A hinged machine guard needs a pull handle on its outer face. The door's upright is a 30 mm square aluminium profile with a 2.5 mm outer wall. It has two 5.5 mm holes on its centre line, 160 mm apart vertically, and screws can be put in from inside the profile with their heads against that wall.

A gloved hand must fit behind the handle. Opening the door takes 40 N to break a magnet. People will also tug at it while it is locked, so design for 300 N at the middle. The air carries wood and plaster dust. The handle should be easy to spot. 48 a year.

At 48 a year a bent rod needs no tooling beyond a bender. I take 10 mm mild steel rod and bend it twice to a 20 mm centre-line radius, with legs 160 mm apart to match the holes.

The grip's centre line stands 40 mm off the door, which leaves 35 mm behind it for a glove. Taking the grip as simply supported, 300 N at the middle gives 300 × 160 / 4 = 12,000 N mm. Over a section modulus of 98 mm³ that is 122 MPa, about half of yield.

Each leg is drilled and tapped M5, 12 mm deep, in its end. The screws then come from inside the profile and nothing shows outside. The M5 thread leaves 2.5 mm of wall in the rod. A green powder coat makes the handle stand out.

The part in CadQuery (millimetres):

```python
"""Door handle. Its legs stand on the door's outer face at z = 0; z points away from the door, and x is vertical once it is fitted."""

import cadquery as cq

PITCH = {3: 0.5, 4: 0.7, 5: 0.8, 6: 1, 8: 1.25, 10: 1.5, 20: 2.5}
TAP_DRILL = {3: 2.5, 4: 3.3, 5: 4.2, 6: 5, 8: 6.8, 10: 8.5}
HANDLE_D = 10
HANDLE_SPAN = 160
HANDLE_REACH = 40
HANDLE_R = 20
HANDLE_THREAD_L = 12


def tapped(size, depth):
    """A blind tapped hole, drilled up from its mouth at the origin."""
    d = TAP_DRILL[size]
    drill_depth = depth + 2 * PITCH[size]
    return (
        cq.Workplane("XZ")
        .polyline([
            (0, 0),
            (size / 2, 0),
            (size / 2, depth),
            (d / 2, depth),
            (d / 2, drill_depth),
            (0, drill_depth + 0.3 * d),
        ])
        .close()
        .revolve(360, (0, 0), (0, 1))
    )


half = HANDLE_SPAN / 2
path = (
    cq.Workplane("XZ")
    .moveTo(-half, 0)
    .lineTo(-half, HANDLE_REACH - HANDLE_R)
    .tangentArcPoint((HANDLE_R, HANDLE_R), relative=True)
    .lineTo(half - HANDLE_R, HANDLE_REACH)
    .tangentArcPoint((HANDLE_R, -HANDLE_R), relative=True)
    .lineTo(half, 0)
)
handle = cq.Workplane("XY").center(-half, 0).circle(HANDLE_D / 2).sweep(path)

handle_tap = tapped(5, HANDLE_THREAD_L)
for x in (-half, half):
    handle = handle.cut(handle_tap.translate((x, 0, 0)))

result = handle
```
